- Keeps leads from chafing where they pass through a hollow aluminium hub into a robot's wrist.
- Hub: bore Ø28, 20 mm long, with mouths bevelled to Ø34 at the outer face and Ø31 at the inner end. Datum: its outer face.
- Four M4 screw heads on that face leave Ø43 free round the bore.
- Leads: Ø4.5, Ø3.5 and Ø2.5, with loose cores in braided sleeves. They twist by up to 120° either way as the wrist tilts.
- The liner must stay put without screws.
- 400 pieces a year.

Braided leads that twist over a metal edge wear through, so both edges of the hub have to be covered with something smooth. Acetal slides well and turns cleanly from bar.

The outside is 28.08 mm, 0.08 over the bore, so the liner holds by its press fit. Its tube runs right through the hub and stands 0.5 mm out at the inner end. At the outer end a Ø37 flange, 2 mm thick, covers the mouth and stays inside the Ø43 that the screw heads leave.

The bore is 25 mm, which leaves a wall of about 1.5 mm and ample room for the three leads. It flares at the flange and is bevelled at the inner end, so that the leads meet no sharp corner.

The model, in build123d:

```python
"""Wrist liner. The hub's outer face lies at z = 4, and z points out of the hub, away from the wrist."""

import math
from collections import namedtuple
from types import SimpleNamespace as Sizes
from build123d import *

SHOULDER_X, SHOULDER_Z = 20, 375  # axis 2 from the middle of the foot
UPPER_ARM = 435  # axis 2 to axis 3
FOREARM = 468  # axis 3 to the wrist centre, along axis 4
RANGES = ((-170, 170), (-100, 125), (-155, 75), (-190, 190), (-120, 120), (-360, 360))  # the forks' floors end axes 2 and 3
X, Y, Z = Vector(1, 0, 0), Vector(0, 1, 0), Vector(0, 0, 1)
STOCK = 2  # left on castings for machining
LEAD = 0.5  # lead-in chamfer of seats and spigots
PLAY, WIDE_PLAY = 0.03, 0.12  # a spigot is this much under its bored seat; over 100 the seat is milled
TIGHT = 0.02  # a seat that grips is this much under its dowel or small bearing
DIAMOND = Sizes(land=0.25, play=0.01, shank=0.75, flank=30)  # the head's lands and undersize, and the shank, as shares of the diameter
JOURNAL_PLAY, HARD_COAT = 0.04, 0.025  # a hub's journal is turned this much under its bearing, and hard anodising brings it up to g6
CREEP_RING = Sizes(cord=1.5, depth=1.2, width=2)  # an O-ring in the journal keeps the inner ring from turning, and lets it slide
FLOAT = 0.5  # from a support bearing's inner ring to the shoulder of its hub
PITCH = {3: 0.5, 4: 0.7, 5: 0.8, 6: 1, 8: 1.25, 10: 1.5, 12: 1.75, 14: 1.5, 16: 2}  # M14 is the fine thread of the grease plugs
TAP_DRILL = {3: 2.5, 4: 3.3, 5: 4.2, 6: 5, 8: 6.8, 10: 8.5, 12: 10.2, 14: 12.5, 16: 14}
CLEAR = {3: 3.4, 4: 4.5, 5: 5.5, 6: 6.6, 8: 9, 10: 11, 12: 13.5}
HEAD = {3: 5.5, 4: 7, 5: 8.5, 6: 10, 8: 13, 10: 16, 12: 18}  # ISO 4762
POINT = 140  # drill point angle
Motor = namedtuple("Motor", "watts torque frame pilot pilot_h pcd screw holes flange stator brake length shaft shaft_l key end_screw amps grams")
MOTOR_750 = Motor(750, 2.4, 80, 70, 3, 90, 6, 4, 8, 72, 106, 128, 19, 35, 6, 6, 4.8, 2800)
MOTOR_400 = Motor(400, 1.3, 60, 50, 3, 70, 5, 4, 7, 68, 98, 118, 14, 30, 5, 5, 2.8, 1500)
MOTOR_100 = Motor(100, 0.32, 40, 30, 2.5, 46, 4, 2, 5, 49, 75, 93, 8, 20, 3, 3, 1.1, 600)
Cup = namedtuple("Cup", "size ratio rated od flange pcd n screw body out disc disc_t spigot spigot_l cord teeth_d out_pcd out_n out_screw adapter collar pilot reach bore start motor grams")
CUP_32 = Cup(32, 120, 178, 138, 12, 125, 12, 6, 113, 45, 80, 15, 100, 5, 2, 81, 55, 8, 10, 19, 8, 100, 8, 26, 0, MOTOR_750, 3200)
CUP_25 = Cup(25, 100, 87, 107, 10, 96, 10, 5, 86, 37, 67, 12, 78, 4, 1.5, 63.5, 42, 8, 8, 16, 5, 86, 7, 20, 0, MOTOR_400, 1500)
CUP_14 = Cup(14, 50, 7, 70, 7, 63, 8, 3, 56, 25, 31, 9, 42, 2.5, 1, 35.5, 13, 6, 3, 12, 4, 56, 5, 7, 22.5, MOTOR_100, 480)  # its output is drilled to order, inside the tool flange's recess
DRIVE_PINS = Sizes(d=4, length=9, pcd=25, depth=4)  # two diamond pins carry the torque from the axis 6 output to the tool flange, and leave the centring to its pilot
Hollow = namedtuple("Hollow", "size ratio rated ring ring_pcd ring_n ring_screw od flange out pcd n screw boss boss_h teeth_d shaft bore collar collar_l collar_pcd collar_screw ring_start sleeve_pcd grams")
HOLLOW_32 = Hollow(32, 100, 137, 115, 100, 16, 5, 142, 22, 46, 132, 12, 5, 90, 6, 81, 44, 36, 54, 14, 45, 4, 0, 54, 4300)
HOLLOW_20 = Hollow(20, 50, 33, 70, 46, 12, 4, 90, 17, 36, 82, 12, 3, 56, 4, 51, 26, 21, 34, 14, 27.5, 3, 15, 36, 1350)
Bearing = namedtuple("Bearing", "name d od width grams")
BEARING_2, BEARING_3, BEARING_5 = Bearing("6822", 110, 140, 16, 500), Bearing("6818", 90, 115, 13, 280), Bearing("6807", 35, 47, 7, 30)
GREASE_PLUG = Sizes(thread=14, length=12, collar=19, collar_t=3, key=6, key_depth=7, ring=18, ring_t=1.5)  # DIN 908, on a DIN 7603 ring
POST = Sizes(thread=3, hexagon=5.5, length=80, male=6, female=7)  # hexagon spacer
SLEEVE_1 = Sizes(od=34, bore=29, flange=64, length=94)
AXIS_2 = Sizes(centre=Vector(SHOULDER_X, 0, SHOULDER_Z), side=70, cheek=72, seat=86, hub_seat=79, seam=106, stop=262, wall=6.5, cup=CUP_32, bearing=BEARING_2,
               disc=86, disc_pocket=114, disc_pcd=99, disc_n=12, disc_screw=6, disc_t=8, web=14, hub=116, hub_pocket=136, hub_bore=103, hub_flange=134, hub_pcd=124, hub_n=8, hub_screw=4, hub_t=5, hub_sink=3,
               zero=(84.5, -35, 6), wall_t=10, notch=(66, 97), tie=(38, -64), legs=((55, -91.5), (50, -128)), earth=(-48, -90), range=RANGES[1],
               screws=[(56, 49), (-50, 55), (62, -53), (-62, -53), (-15, -104)])
AXIS_3 = Sizes(centre=Vector(0, 0, UPPER_ARM), side=66, cheek=68, seat=80, hub_seat=75, seam=93, stop=333, wall=6, cup=CUP_25, bearing=BEARING_3,
               disc=68, disc_pocket=91, disc_pcd=78, disc_n=10, disc_screw=5, disc_t=7, web=12, hub=95, hub_pocket=114, hub_bore=83, hub_flange=113, hub_pcd=103, hub_n=8, hub_screw=4, hub_t=5, hub_sink=3,
               stop_r=56, zero=(70, 0, 6), wall_t=10, notch=(60, 80), tie=(35, -52), legs=((44, -87.5), (37, -115)), earth=(-44, -76), range=RANGES[2],
               screws=[(59, 18), (-16, 60), (-58, -22), (-10, -90)])
SLEEVE_4 = Sizes(od=19.5, bore=16, flange=44, length=73)
SLEEVE_FLANGE_T = 3
AXIS_5 = Sizes(centre=Vector(FOREARM, 0, 0), side=35, cheek=36.5, seat=44, hub_seat=44, seam=48, stop=205, pocket=76, bearing=BEARING_5,
               hub=39, hub_pocket=62, hub_bore=28, hub_flange=59, hub_pcd=50, hub_n=4, hub_screw=4, hub_t=4, hub_sink=0, zero=(47.5, 55, 4), range=RANGES[4],
               screws=[(x, s * z) for x, z in ((-230, 37), (-128, 38), (-26, 36), (37, 19)) for s in (1, -1)])
LINER_5 = Sizes(bore=25, flange=37, flange_t=2, tight=0.08)  # lines the axis 5 hub
ZERO_6 = Sizes(wrist=37.5, flange=21, d=3, depth=7)  # notches in line with the flange's dowel hole
FLANGE = Sizes(d=40, t=14, pcd=31.5, screw=5, recess=20, recess_depth=7, dowel=5, pilot=2)  # ISO 9409-1-31.5-4-M5


def facing(at, way):
    """The plane at a point whose normal is way."""
    return Plane(origin=at, x_dir=Y if abs(Vector(way).X) > 0.5 else X, z_dir=way)


def on(at, way, turn=0):
    return facing(at, way).location * Rot(0, 0, turn)


def polar(r, angle):
    return r * math.cos(math.radians(angle)), r * math.sin(math.radians(angle))


def circle_of(at, way, pcd, n, start=0):
    """The points of a bolt circle."""
    return [facing(at, way).from_local_coords(polar(pcd / 2, start + 360 * k / n)) for k in range(n)]


def revolved(*outline):
    """A solid of revolution about z through (radius, z) corners."""
    return Solid.revolve(Face(Wire.make_polygon([(r, 0, z) for r, z in outline])), 360, Axis.Z)


def tube(bore, d, low, high):
    return revolved((bore / 2, low), (d / 2, low), (d / 2, high), (bore / 2, high))


def slab(at, way, size, r, height, taper=0):
    """A prism on a rounded rectangle."""
    with BuildSketch(mode=Mode.PRIVATE) as outline:
        RectangleRounded(*size, r)
    return prism(outline.sketch, facing(at, way), height, taper)


def prism(sketch, plane, height, taper=0):
    face = sketch.faces()[0].moved(plane.location)
    return Solid.extrude_taper(face, plane.z_dir * height, taper) if taper else Solid.extrude(face, plane.z_dir * height)


class Flat(namedtuple("Flat", "name way at size r height")):
    """A face or pocket floor at `at`, cleared over a rounded rectangle to height above it."""

    def solids(self):
        return [slab(self.at, self.way, self.size, self.r, self.height)]


class Seat(namedtuple("Seat", "name way at d depth cored inner fit lead", defaults=(False, False))):
    """A round bore. cored: the hole that is there before; inner: the hole in its floor; fit: H7; lead: chamfered."""

    def solids(self):
        r, over = self.d / 2, 2 * STOCK
        mouth = [(r, -LEAD), (r + LEAD + 1, 1), (r, 1)] if self.lead else []
        return [revolved((0, -self.depth), (r, -self.depth), *mouth, (r, over), (0, over)).moved(on(self.at, self.way))]


class Holes(namedtuple("Holes", "name way points d depth kind", defaults=("drill",))):
    """Drilled, reamed ("ream"), flat-bottomed ("sink") or tapped ("tap") holes; d and depth are those of the finished part."""

    @property
    def drill(self):
        return TAP_DRILL[self.d] if self.kind == "tap" else round(self.d - 0.2, 1) if self.kind == "ream" else self.d

    @property
    def drill_depth(self):
        return self.depth + (2 * PITCH[self.d] if self.kind == "tap" else 1 if self.kind == "ream" else 0)

    @property
    def cone(self):
        return 0 if self.kind == "sink" else self.drill / 2 / math.tan(math.radians(POINT / 2))

    def solids(self):
        step = [(self.drill / 2, -self.depth), (self.d / 2, -self.depth)] if self.drill != self.d else []
        hole = revolved((0, -self.drill_depth - self.cone), (self.drill / 2, -self.drill_depth), *step, (self.d / 2, 1), (0, 1))
        return [hole.moved(on(point, self.way)) for point in self.points]


class Arc(namedtuple("Arc", "name way at r start end width depth")):
    """A round-ended slot on a circle about `at`, counter-clockwise from start to end."""

    def solids(self):
        with BuildSketch(mode=Mode.PRIVATE) as slot:
            SlotArc(Edge.make_circle(self.r, start_angle=self.start, end_angle=self.end), self.width)
        return [prism(slot.sketch, facing(self.at - self.way * self.depth, self.way), self.depth + STOCK)]


class Groove(namedtuple("Groove", "name way at bore d depth")):
    """A ring groove in a face."""

    def solids(self):
        return [tube(self.bore, self.d, -self.depth, STOCK).moved(on(self.at, self.way))]


def machine(features):
    """Cuts the features out of the part that is being built: faces and bores first, then holes."""
    for kinds in ((Flat,), (Seat, Arc, Groove), (Holes,)):
        cutters = [solid for feature in features if isinstance(feature, kinds) for solid in feature.solids()]
        if cutters:
            add(cutters, mode=Mode.SUBTRACT)


def thread_depth(screw, engaged):
    """How deep a hole is tapped for a screw that reaches so far into it."""
    return engaged + math.ceil(3.2 * PITCH[screw]) / 2


Turned = namedtuple("Turned", "outer inner holes grooves", defaults=((), ()))


def steps(*lengths, inside=False):
    """A stepped profile from (diameter, from z, to z), with every outer corner chamfered."""
    sign, corners = -1 if inside else 1, []
    for k, (d, low, high) in enumerate(lengths):
        for z, way, other in ((low, 1, k - 1), (high, -1, k + 1)):
            step = sign * (d - lengths[other][0]) / 2 if 0 <= other < len(lengths) else 99
            edge = [(d / 2 - sign * LEAD, z), (d / 2, z + way * LEAD)][::way]
            corners += edge if d and step > 2 * LEAD else [(d / 2, z)]
    return corners


def spigot(seat):
    return seat - (PLAY if seat <= 100 else WIDE_PLAY)


def ring_of(z, pcd, n, start=0):
    return circle_of((0, 0, z), Z, pcd, n, start)


def output_disc(axis):
    """z = 0 lies on the reducer's output; the spigot centres in its bore, the body in the cheek. The grease plug's hole also leads to the wave generator's screw."""
    cup, seat = axis.cup, axis.seat - axis.side + 1
    top = seat + axis.disc_t
    return Turned(steps((spigot(cup.bore), -3, 0), (spigot(axis.disc), 0, seat), (axis.disc_pocket - 3, seat, top)),
                  steps((0, -3, axis.web), (cup.out_pcd + HEAD[cup.out_screw] + 4, axis.web, top), inside=True),
                  [Holes("output screws", Z, ring_of(axis.web, cup.out_pcd, cup.out_n), CLEAR[cup.out_screw], axis.web + 1),
                   Holes("cheek screws", Z, ring_of(top, axis.disc_pcd, axis.disc_n), CLEAR[axis.disc_screw], axis.disc_t + 1),
                   Holes("grease plug", Z, [Z * axis.web], GREASE_PLUG.thread, axis.web + 6, "tap")])


def journal_middle(axis):
    return axis.side - axis.hub_seat - axis.bearing.width / 2


def support_hub(axis):
    """z = 0 lies on the cheek's seat; the bearing's inner ring slides along the journal, so that the reducer alone places the link."""
    shoulder, middle = axis.side - axis.hub_seat + FLOAT, journal_middle(axis)
    end, points = middle - axis.bearing.width / 2, ring_of(axis.hub_t, axis.hub_pcd, axis.hub_n, 180 / axis.hub_n - 90)
    sinks = [Holes("counterbores", Z, points, HEAD[axis.hub_screw] + 0.5, axis.hub_sink, "sink")] if axis.hub_sink else []
    return Turned(steps((axis.bearing.d - JOURNAL_PLAY, end, shoulder), (spigot(axis.hub) - HARD_COAT, shoulder, 0), (axis.hub_flange, 0, axis.hub_t)),
                  [(axis.hub_bore / 2 + 1.5, end), (axis.hub_bore / 2, end + 1.5), (axis.hub_bore / 2, axis.hub_t - 3), (axis.hub_bore / 2 + 3, axis.hub_t)],
                  [*sinks, Holes("cheek screws", Z, points, CLEAR[axis.hub_screw], axis.hub_t + 1)],
                  [(axis.bearing.d - 2 * CREEP_RING.depth, middle - CREEP_RING.width / 2, middle + CREEP_RING.width / 2)])


def hub_liner(axis):
    """It is pressed into the hub, whose z it shares, and covers both its edges."""
    end, top, bore = journal_middle(axis) - axis.bearing.width / 2 - 0.5, axis.hub_t + LINER_5.flange_t, LINER_5.bore / 2
    return Turned(steps((axis.hub_bore + LINER_5.tight, end, axis.hub_t), (LINER_5.flange, axis.hub_t, top)),
                  [(bore + 0.7, end), (bore, end + 0.7), (bore, axis.hub_t), (bore + LINER_5.flange_t, top)])


def motor_points(motor, z):
    return ring_of(z, motor.pcd, motor.holes, 45)


def drum_points(motor, z):
    """The posts of a cable drum stand beside two flats of its motor."""
    return ring_of(z, motor.frame + 10, 2)


def motor_adapter(cup, drum=True):
    """z = 0 lies on the reducer's flange; an O-ring fills the step at the mouth of its recess, and the motor's holes stop short of the grease."""
    motor, floor, gland = cup.motor, -cup.spigot_l - 0.3, -0.75 * cup.cord
    pilot, recess, groove = motor.pilot_h + 0.5 - cup.adapter, cup.spigot / 2, cup.spigot / 2 + 1.3 * cup.cord
    bore = steps((motor.pilot, -cup.adapter, pilot), (2 * motor.shaft + 4, pilot, floor), inside=True)
    return Turned(steps((spigot(cup.pilot), -cup.adapter, -cup.collar), (cup.od, -cup.collar, 0)), [*bore, (recess, floor), (recess, gland), (groove, gland), (groove, 0)],
                  [Holes("motor screws", -Z, motor_points(motor, -cup.adapter), motor.screw, thread_depth(motor.screw, cup.reach), "tap"),
                   Holes("reducer screws", -Z, ring_of(-cup.collar, cup.pcd, cup.n, cup.start), CLEAR[cup.screw], cup.collar + 1),
                   *([Holes("drum posts", -Z, drum_points(motor, -cup.adapter), POST.thread, thread_depth(POST.thread, POST.male), "tap")] if drum else [])])


def cable_sleeve(sleeve, unit):
    """z = 0 lies on the hollow unit's boss; the sleeve keeps the cables off the fast input shaft."""
    bore, top = sleeve.bore / 2, SLEEVE_FLANGE_T
    return Turned(steps((sleeve.od, -sleeve.length, -2), (unit.shaft, -2, 0), (sleeve.flange, 0, top)),
                  [(bore + 0.7, -sleeve.length), (bore, 0.7 - sleeve.length), (bore, top - 3), (bore + 3, top)],
                  [Holes("screws", Z, ring_of(top, unit.sleeve_pcd, 3), CLEAR[3], top + 1)])


FLANGE_FACE = FLANGE.t - FLANGE.pilot
FLANGE_FLOOR = FLANGE_FACE - FLANGE.recess_depth
FLANGE_WEB, FLANGE_WELL = FLANGE_FLOOR - CUP_14.out_screw, CUP_14.out_pcd + HEAD[CUP_14.out_screw] + 1  # one well under the recess takes the heads of the output screws, with the room of DIN 974
TURNED = {
    "shoulder disc": output_disc(AXIS_2),
    "elbow disc": output_disc(AXIS_3),
    "shoulder hub": support_hub(AXIS_2),
    "elbow hub": support_hub(AXIS_3),
    "wrist hub": support_hub(AXIS_5),
    "wrist liner": hub_liner(AXIS_5),
    "shoulder adapter": motor_adapter(CUP_32),
    "elbow adapter": motor_adapter(CUP_25),
    "wrist adapter": motor_adapter(CUP_14, drum=False),
    "base sleeve": cable_sleeve(SLEEVE_1, HOLLOW_32),
    "forearm sleeve": cable_sleeve(SLEEVE_4, HOLLOW_20),
    "tool flange": Turned(steps((FLANGE.d - 0.02, -FLANGE.pilot, FLANGE_FACE)),
                          steps((CUP_14.disc + PLAY, -FLANGE.pilot, 0), (0, 0, FLANGE_WEB), (FLANGE_WELL, FLANGE_WEB, FLANGE_FLOOR), (FLANGE.recess, FLANGE_FLOOR, FLANGE_FACE), inside=True),
                          [Holes("output screws", Z, ring_of(FLANGE_WEB, CUP_14.out_pcd, CUP_14.out_n), CLEAR[CUP_14.out_screw], FLANGE_WEB + 1),
                           Holes("zero notch", Z, ring_of(FLANGE_FACE, 2 * ZERO_6.flange, 1, 90), ZERO_6.d, ZERO_6.depth, "sink"),
                           Holes("tool screws", Z, ring_of(FLANGE_FACE, FLANGE.pcd, 4, 45), FLANGE.screw, thread_depth(FLANGE.screw, 6), "tap"),
                           Holes("tool dowel", Z, ring_of(FLANGE_FACE, FLANGE.pcd, 1, 90), FLANGE.dowel, 6, "ream"),
                           Holes("drive pins", Z, ring_of(FLANGE_FACE, DRIVE_PINS.pcd, 2), DRIVE_PINS.d * DIAMOND.shank - TIGHT, FLANGE_FACE + 0.5, "ream")]),
}
piece = TURNED["wrist liner"]

with BuildPart() as part:
    with BuildSketch(Plane.XZ):
        Polygon(*piece.outer, *reversed(piece.inner), align=None)
        for root, low, high in piece.grooves:
            with Locations((root / 2, low)):
                Rectangle(root, high - low, align=Align.MIN, mode=Mode.SUBTRACT)
    revolve(axis=Axis.Z)
    machine(piece.holes)

result = part.part
```
